This terminal clamps round a fired ceramic core and joins a hot resistance wire to the next conductor. Its seat is 28 mm in diameter, give or take 0.8, and 14 mm wide, between a 35 mm body and a 38 mm collar, which it must be opened to pass. Measured from the core's axis, an M6 bolt across the terminal lies 23.5 mm out; it closes the clamp and also pinches the wire's eye between two nuts on one side. The next conductor lies on a face 33 mm out, held by an M5 bolt 13 mm to the other side. Current is 4.14 A rms with 11.3 A peaks, and the wire runs near 375 °C. At 9,000 a year, it must stay tight through heating and cooling.

A seat that varies by 1.6 mm rules out a plain ring, which would be loose on small cores. This band's ring has a 27.8 mm bore and ends in two parallel legs. As the M6 bolt draws the ears together, it sets the legs in a V, sloping at about 25°, and they pull the ring tight. The ears meet face to face, so the bolt ends up clamping solid metal.

The model shows the band as formed, with its ears 2.6 mm apart and its bore already at 27.8 mm. Were it formed with its ears touching, the bolt could draw nothing, and the ring would be 0.6 mm loose on a 27.2 mm seat. Closing the gap can take 2.6/π = 0.8 mm off the bore, down to 27.0 mm, enough for the smallest seat. Legs formed at 25° with the gap open would leave the strip 2.1 mm short, and the ears couldn't meet on a 28.8 mm seat.

The strip is 304 stainless, 13 x 0.8 mm: it resists scaling, fits the 14 mm seat, and bends open once over the collar. Its 10.4 mm² carries 11.3 A at 1.1 A/mm².

One ear is longer and turns over the bolt's head as a tab. Drawn shut, its top is 33 mm from the axis, with a 5.5 mm hole for the M5 bolt; the underside clears the M6 head by nearly 3 mm. The M6 hole is 6.6 mm. The tab's hole is formed 11.7 mm to the side of the axis; its ear carries it 1.3 mm further, to 13 mm, as the gap closes. The M6 hole and the tab's top are formed 0.3 mm further out, at 23.8 and 33.3 mm, and the V draws them in to 23.5 and 33 mm.

At 9,000 a year, stamping and forming from strip pays for its tools. Bends have a 1 mm inside radius.

The model, in build123d:

```python
"""Terminal band, as formed: its ears stand 2.6 mm apart until its bolt draws them shut."""

from build123d import *

CLEAR_D = 5.5
SEAT_D = 28
BAND_BORE = SEAT_D - 0.2
STRIP_W, STRIP_T, STRIP_R = 13, 0.8, 1
BAND_SLOPE = 20
LEG_SLOPE = 0  # as formed; the bolt sets the legs in a V of about 25 degrees
EAR_ROOT, EAR_TOP, EAR_SEAM = 18, 29.5, 0.02  # drawn shut, the ears lie face to face, so the bolt clamps solid metal
EAR_GAP = 2.6  # as formed; each ear moves in by half of it, and the tab's end and hole move with theirs
EAR_OUT = 0.3  # as formed, the ears stand this much further out; the V draws them in
BOLT_X = 23.5
BOLT_HOLE = 6.6
TAB_TOP = 33
TAB_L = 20
TAB_HOLE_Y = 13
EAR_Y = EAR_SEAM / 2 + STRIP_T


def band_corners(gap=0, slope=LEG_SLOPE):
    """On the strip's middle line: the end of the ring, the foot of the leg and the root of the ear."""
    ring, root = Vector((BAND_BORE + STRIP_T) / 2, 0).rotate(Axis.Z, BAND_SLOPE), Vector(EAR_ROOT, EAR_Y - STRIP_T / 2 + gap)
    leg = Vector(1, 0).rotate(Axis.Z, -slope)
    return [ring, root - leg * ((root - ring).dot(ring) / leg.dot(ring)), root]


long = band_corners(EAR_GAP / 2)
short = band_corners(EAR_GAP / 2)

ear, short_ear, tab, knee = long[-1].Y, short[-1].Y, TAB_TOP + EAR_OUT - STRIP_T / 2, STRIP_R + STRIP_T / 2
long, short = [(p.X, p.Y) for p in long[:-1]], [(p.X, -p.Y) for p in short[:-1]]  # the legs run straight on into the ears
with BuildPart() as band:
    with BuildSketch():
        with BuildLine():
            FilletPolyline((EAR_TOP + EAR_OUT, -short_ear), *short[::-1], radius=knee)
            ThreePointArc(short[0], (-(BAND_BORE + STRIP_T) / 2, 0), long[0])
            FilletPolyline(*long, (tab, ear), (tab, EAR_GAP / 2 - TAB_L), radius=knee)
        trace(line_width=STRIP_T)
    extrude(amount=STRIP_W / 2, both=True)
    with Locations(Plane.XZ * Pos(BOLT_X + EAR_OUT, 0)):
        Hole(BOLT_HOLE / 2)
    with Locations(Plane.YZ * Pos(EAR_GAP / 2 - TAB_HOLE_Y, 0, TAB_TOP + EAR_OUT)):
        Hole(CLEAR_D / 2, STRIP_T)

result = band.part
```
